At the elbow end of a painting robot's cast arm, a round pocket 122 mm across gives access to nine screw heads, which stop 39 mm below its rim. The rim is flat and machined, and runs out to 149 mm. Something must keep paint off those heads so that a key still fits them years later. The pocket is closed toward the inside of the arm, so water in it gets no further, but the screws and the ring under their heads are blackened steel, and the end of the elbow's reducer, which shows through the ring, is bare steel; all of them rust if they stay wet. The cover moves with the arm, carries no load and is opened only when the elbow comes off; 400 a year.

With 39 mm of air above the screw heads the cover can be flat, and with no load on it 2 mm of 5052 sheet is enough. It is laser-cut, tumbled and painted like the arm.

The disc is 144 mm across. That overlaps the pocket by 11 mm all round and stays about 2.7 mm inside the rim's edge, so no edge sticks out to catch a hose; only the six screw heads stand up, 4 mm above the disc. Six M4 screws on a 133 mm circle fall near the middle of the rim.

I leave out a gasket. The pocket leads nowhere, and a painted plate held every 70 mm keeps the spray off the heads. It doesn't keep all water out, and rust in the sockets would stop a key as paint does. So before the lid goes on, the heads, their ring and the bare end of the reducer are coated with silicone-free grease and the sockets filled with it.

The model, in CadQuery:

```python
"""Elbow lid."""

import cadquery as cq

CLEARANCE = {3: 3.4, 4: 4.5, 5: 5.5, 6: 6.6, 8: 9, 10: 11, 12: 13.5, 16: 18}
ELBOW_HUB_R = 78
LID_THICK = 2

pocket = ELBOW_HUB_R - 17
pcd = 2 * pocket + 11

result = (
    cq.Workplane("XY")
    .circle(ELBOW_HUB_R - 6)
    .polarArray(pcd / 2, 30, 360, 6)
    .circle(CLEARANCE[4] / 2)
    .extrude(LID_THICK)
)
```
